This is the larger of two displacers in a helium refrigerator. It moves ±12.5 mm at 72 strokes a minute, in dry helium at up to 22 bar, warm end at 300 K, cold end at 80 K. At most 240 N passes through it.

Measure from its warm end face, at mid-stroke:
- Cylinder bore 60 mm. From 79 mm on, the wall is bare copper, bored 60.2 mm, up to a flat roof at 123 mm.
- A cap screws into the warm end: M46 x 1, 9 mm long. A 4 mm piston ring runs between the cap and your end face.
- Inside goes a stack of bronze screens, 45 mm across and 77 mm long, with a 2 mm porous disc at each end.
- At the cold end a link plugs in: 15.9 mm across, 15 mm long, bored 8 mm, with a 4 x 40 mm cross pin 8 mm below your cold face.

Gas leaving the screens must feed the link's bore and also wash the copper. Needed: 300 a year.

With 220 K from end to end, the wall must conduct badly. In phenolic laminate its 1,209 mm² leaks about 0.3 x 0.00121 x 220 / 0.09 = 0.9 W; the same wall in stainless steel would leak some 35 W. The laminate comes as rod and turns well.

The body is 109 mm long, which leaves 1.5 mm to the roof at the top of the stroke. It is 59.7 mm across over the screens, so it runs free in the bore. The last 19 mm are 58.8 mm, which opens a gap for gas along the copper.

The 45 mm bore ends on a ledge at 90 mm that holds the porous disc. Behind it a chamber, 38 mm across and 4 mm deep, feeds the link's socket and four 3 mm outlets. The outlets' centres stay opposite bare copper over the whole stroke.

The solid end has a 16 mm socket and a 4.1 mm cross hole. At 240 N the pin presses on the laminate with 2.5 MPa.

The model, in CadQuery:

```python
"""First displacer."""

import cadquery as cq

FINE = 1  # pitch of the fine threads
SLIP = 0.1  # play of spigots and of brazed and welded sockets
NECK_FLANGE_Z = 275
CYL_FLANGE_T = 10
CYL_Z = NECK_FLANGE_Z - CYL_FLANGE_T
BORE_1 = 60
ROOF_1 = 424
STROKE, END_GAP, SPIGOT_H = 25, 1.5, 6
THROW = STROKE / 2
CAP_Z = CYL_Z + SPIGOT_H + END_GAP + THROW
CAP_T = 12
CAP_THREAD = 46
SEAL_W = 4
THREAD_L = 9
RETAINER_T = 2
PLENUM_L = 4
DISP_1_Z, DISP_1_TOP = CAP_Z + CAP_T + SEAL_W, ROOF_1 - END_GAP - THROW
TANG_D = 16
DISP_1_L = DISP_1_TOP - DISP_1_Z
DISP_PLAY = 0.3
MATRIX_1_L = 77
COLD_PORT = 3
COLD_GAP = 1.2
BED_1 = THREAD_L + 2 * RETAINER_T + MATRIX_1_L
PLENUM_1_D = 38
PIN_D = 4
TANG_PIN_AT = 8


def cylinder(d, low, high):
    return cq.Workplane("XY", origin=(0, 0, low)).circle(d / 2).extrude(high - low)


def cross_hole(plane, d, z):
    return cq.Workplane(plane, origin=(0, 0, z)).circle(d / 2).extrude(BORE_1, both=True)


def make_displacer(bore, length, thread, bed, plenum):
    port_z = bed + PLENUM_L / 2
    return (
        cylinder(bore - DISP_PLAY, 0, bed)
        .union(cylinder(bore - COLD_GAP, bed, length))  # the cold gas washes the heat station through this gap
        .faces(">Z").edges().chamfer(0.7)
        .cut(cylinder(thread - FINE, 0, bed))
        .cut(cylinder(thread, 0, THREAD_L + 2))
        .cut(cylinder(plenum, bed, bed + PLENUM_L))
        .cut(cross_hole("XZ", COLD_PORT, port_z))
        .cut(cross_hole("YZ", COLD_PORT, port_z))
    )


result = (
    make_displacer(BORE_1, DISP_1_L, CAP_THREAD, BED_1, PLENUM_1_D)
    .cut(cylinder(TANG_D, 0, DISP_1_L))
    .cut(cross_hole("XZ", PIN_D + SLIP, DISP_1_L - TANG_PIN_AT))
)
```
